Inside a welding robot's forearm, the torch cable needs a smooth passage that keeps it apart from the motor wires looping round it. From the rear face of the forearm's root casting, the passage is carried in a 35.15 mm bore at 3 to 21 mm and in a cuff with the same bore at 502 to 518 mm; its rear end reaches back through a fixed cover at −141 to −144 mm, where a V-ring for a 35 mm shaft seals it as it turns with the forearm. The cable's 20 mm end fitting must pass, a 30 mm rubber boot must enter the rear end, and the moving cable may press sideways with about 20 N.

Both seats and the V-ring ask for a plain 35 mm outside diameter, so standard 6061-T6 tube, sawn to length and deburred inside and out, does the job with no turning.

A 1.5 mm wall leaves a 32 mm bore. The end fitting passes freely, and the 30 mm boot goes in with 1 mm all round.

The length is 662 mm, from the cuff's end to just past the rear cover. The free span between the seats is 481 mm. With 20 N in its middle the tube sags by 20 × 481³/(48 × 70,000 × 22,190) = 0.03 mm, so it needs no support between them.

The 0.15 mm play in the seats suits retaining compound. Bonding at both places holds the tube without screws or a shoulder, and nothing inside can catch the cable.

CAD program (OpenSCAD, mm):

```openscad
// J4 pipe, along z, which points forward; the rear face of the forearm's root casting is at z = 216.

$fn = 96;

PIPE_D = 35;
PIPE_WALL = 1.5;
PIPE_X = [72, 734];
eps = 0.01;

module ring(bore, d, start, end) {
    translate([0, 0, start])
        difference() {
            cylinder(d = d, h = end - start);
            translate([0, 0, -eps])
                cylinder(d = bore, h = end - start + 2 * eps);
        }
}

module j4_pipe() {
    ring(PIPE_D - 2 * PIPE_WALL, PIPE_D, PIPE_X[0], PIPE_X[1]);
}

j4_pipe();
```
